- Fixed guard round the lit gear casing in the base of an exhibition arm. Visitors look through it from all sides.
- Datum: the flat top of the base drum, Ø190, on which it stands. A pilot there, Ø183.6 and 2 mm high, centres it.
- A fixed lamp board, Ø183, lies on the pilot.
- Above it turns a case of Ø192, with its underside at 62 mm. A second lamp board, Ø183, turns with the case; its underside is at 61.4 mm, and its lamps hang lower.
- It must touch nothing that turns, and leave no gap for a finger.
- It carries no load from the arm, only hands and cleaning cloths. Indoors, 15 to 30 °C.
- Three a year.

The guard has to be clear all round, so I turn it from thick cast acrylic tube, with no seam. It is annealed at 80 °C after machining and polished inside and out. Neutral silicone holds it, as that doesn't craze acrylic.

The outside is Ø190, flush with the drum. The bore is Ø184, which gives 0.2 mm a side on the pilot and a 3 mm wall. It is 61.3 mm long and so ends 0.7 mm under the turning case: free to run, and too narrow for a finger.

At the top, a bore of Ø184 would leave the turning lamp board only 0.5 mm a side. I open the last 4 mm to Ø186, which gives 1.5 mm there and still leaves a 2 mm wall. Edges are chamfered 0.5 mm or a little less.

CAD program (CadQuery, mm):

```python
"""Clear band. It stands on the drum's top, which is z = 69 here, not z = 0."""

import cadquery as cq

LEAD_IN = 0.5
STEP_EDGE = 0.4  # the relief's step is too narrow for the full lead-in

DRUM_D = 190
DRUM_H = 69
BAND_BORE, BAND_TOP = 184, 130.3
BAND_RELIEF = (186, 4)

# Ring with a relief in the top of its bore
band = (
    cq.Workplane("XY", origin=(0, 0, DRUM_H))
    .circle(DRUM_D / 2)
    .circle(BAND_BORE / 2)
    .extrude(BAND_TOP - DRUM_H)
    .faces(">Z")
    .workplane()
    .hole(*BAND_RELIEF)
)

# Outer corners are chamfered
band = band.faces("<Z or >Z").edges().chamfer(LEAD_IN)
band = (
    band.edges("%CIRCLE")
    .edges(cq.selectors.RadiusNthSelector(0))
    .edges(">Z")
    .chamfer(STEP_EDGE)
)

result = band
```
